Subject: outer flank of the left side pod. Use x forward from the robot's middle, y out from the centreline, z above the floor.

Four 16 mm bars end at y = 378 with M6 threads, at x = −278 and 227, z = 417 and 526. The flank is screwed against them. The pod's covering sheet ends just inside y = 342 along the roof (z = 585, from x = −418 to 288), down the nose slope to (388, 505), down the nose to z = 440, and down the tail to z = 448. Its undersides slope from there to x = ±290 at z = 300, where they reach y = 378. Your part must close everything between these edges and be welded to them.

Sign plates need M4 threads at x = 243, z = 335, 417 and 526. People lean on it with 200 N, and it gets rained on. One per robot, 20 robots a year.

The bars want a flat at y = 380 outside, while roof, nose and tail edges lie 38 mm further in. Flat facets bridge that difference, so the flank can be one laser-cut sheet of 2 mm 5052-H32 with folds, instead of a pressed panel.

The flat part runs from x = −298 to 288 and up to z = 544, past the bars, so their screw heads sit on level metal. From it fold a shoulder by 43°, a tail facet by 18° and a front cheek by 21°. A three-cornered facet, folded from the shoulder, closes the gap above the cheek down the nose slope.

Where folds meet, 2.5 mm of relief keeps the sheet from tearing. The mitres between facets are welded and ground. The relief leaves a hole about 8 mm across at both upper corners of the flat part, which welded mitres alone would leave open to rain. So both holes are filled with weld over a copper backing bar, held from inside, and ground flush before the part is fitted.

The screw holes are 7 mm for M6, to take up the weld's distortion. Three 5.4 mm holes take clinch nuts for the signs.

The part in build123d (millimetres):

```python
"""Left pod side."""

import math
from build123d import *

CUT = Mode.SUBTRACT
MIDDLE = [(0, 0)]
CLEAR = {3: 3.4, 4: 4.5, 5: 5.5, 6: 6.6, 10: 11}
CLINCH = {4: (5.4, 7.9), 5: (6.4, 8.7)}  # shank, body
SHEET = 2
BODY_Z, ROOF, BODY_Y, ROOF_Y, SHOULDER_Z, TAPER_X = 300, 585, 380, 342, 544, -298
SILL_X, TAIL_X, TAIL_Z, BROW_X, NOSE_X, NOSE_TOP, NOSE_Z = 290, -418, 448, 288, 388, 505, 440
PROFILE = [(-SILL_X, BODY_Z), (TAIL_X, TAIL_Z), (TAIL_X, ROOF), (BROW_X, ROOF), (NOSE_X, NOSE_TOP), (NOSE_X, NOSE_Z), (SILL_X, BODY_Z)]
STAYS = [(x, z) for x in (-278, 227) for z in (417, 526)]
FLANK_SCREWS = [(243, z) for z in (335, 417, 526)]


def rod(d, z0, z1, at=MIDDLE, plane=Plane.XY, mode=Mode.ADD):
    with BuildSketch(plane.offset(z0)) as section:
        with Locations(*at):
            Circle(d / 2)
    extrude(section.sketch, z1 - z0, dir=plane.z_dir, mode=mode)


def holes(d, z0, z1, at=MIDDLE, plane=Plane.XY):
    rod(d, z0, z1, at, plane, CUT)


def prism(points, z0, z1, r=0, plane=Plane.XY, mode=Mode.ADD):
    with BuildSketch(plane.offset(z0)) as section:
        Polygon(*points, align=None)
        if r:
            fillet(section.vertices(), r)
    extrude(section.sketch, z1 - z0, dir=plane.z_dir, mode=mode)


def bend(plane, a, b, angle, t):
    """A bend of inner radius t on the edge a to b of a sheet that lies to its right. Gives the flange's plane: origin mid-edge, y outward."""
    a, b = plane.from_local_coords(a), plane.from_local_coords(b)
    along, middle = (b - a).normalized(), (a + b) / 2
    axis = Axis(middle + plane.z_dir * (2 * t if angle > 0 else -t), along * math.copysign(1, angle))
    with BuildSketch(Plane(middle + plane.z_dir * t / 2, along, plane.z_dir.cross(along))) as edge:
        Rectangle((b - a).length, t)
    revolve(edge.sketch, axis, abs(angle))
    swung = lambda v: v.rotate(Axis((0, 0, 0), along), angle)
    return Plane(axis.position + swung(middle - axis.position), along, swung(plane.z_dir))


def tail_z(x):
    return BODY_Z + (TAIL_Z - BODY_Z) * (x + SILL_X) / (TAIL_X + SILL_X)


def seen_on(plane, *points):
    return [tuple(plane.to_local_coords(Vector(p)))[:2] for p in points]


def fold_facet(plane, edge, angle, *corners):
    """A facet of body sheet, folded from an edge and out to corners in the robot's frame."""
    flap, half = bend(plane, *edge, math.degrees(angle), SHEET), math.dist(*edge) / 2
    prism([(-half, 0), (half, 0), *seen_on(flap, *corners)], 0, SHEET, plane=flap)
    return flap


face = Plane.XZ.offset(-BODY_Y)
knee, peak = Vector(TAPER_X, BODY_Y, SHOULDER_Z), Vector(TAIL_X, ROOF_Y, ROOF)
front_knee, brow, nose = Vector(BROW_X, BODY_Y, SHOULDER_Z), Vector(BROW_X, ROOF_Y, ROOF), Vector(NOSE_X, ROOF_Y, NOSE_TOP)
shoulder_angle, taper_angle, cheek_angle = (math.atan2(BODY_Y - ROOF_Y, run) for run in (ROOF - SHOULDER_Z, TAPER_X - TAIL_X, NOSE_X - BROW_X))
temple_angle = math.asin((brow - front_knee).cross(nose - front_knee).normalized().X)
setback = lambda angle: 2 * SHEET * math.tan(angle / 2)
z, x, cheek_x, temple_x = SHOULDER_Z - setback(shoulder_angle), TAPER_X + setback(taper_angle), BROW_X - setback(cheek_angle), BROW_X - setback(temple_angle)
relief = 2.5  # the holes it leaves at both upper corners are filled with weld after folding
shoulder_edge = (x + relief, z), (temple_x, z)
taper_edge = (x, tail_z(TAPER_X - 0.5)), (x, z - relief)
cheek_edge = (cheek_x, z - relief), (cheek_x, BODY_Z)
mitre, front_mitre = [peak, knee + (peak - knee) * 0.05], [nose, front_knee + (nose - front_knee) * 0.07]
with BuildPart() as side:
    prism([PROFILE[0], *cheek_edge[::-1], (temple_x, z - relief), *shoulder_edge[::-1], (x + relief, z - relief), *taper_edge[::-1]], 0, SHEET, plane=face)
    temple_top = Vector(temple_x, ROOF_Y, ROOF)
    shoulder = fold_facet(face, shoulder_edge, shoulder_angle, temple_top, *[p + Vector(2, 0, 0) for p in mitre])
    (end, width), = seen_on(shoulder, temple_top)
    fold_facet(shoulder, ((end, width), (end, relief)), temple_angle, *[p + (brow - p).normalized() * gap for p, gap in zip(front_mitre[::-1], (1, 2.3))])
    fold_facet(face, taper_edge, taper_angle, *[p - Vector(0, 0, 0.95) for p in mitre[::-1]], (TAIL_X, ROOF_Y, TAIL_Z))
    fold_facet(face, cheek_edge, cheek_angle, (SILL_X, BODY_Y, BODY_Z), (NOSE_X, ROOF_Y, NOSE_Z), *[p - Vector(0, 0, 0.95) for p in front_mitre])
    holes(CLEAR[6] + 0.4, 0, SHEET, STAYS, face)
    holes(CLINCH[4][0], 0, SHEET, FLANK_SCREWS, face)

result = side.part
```
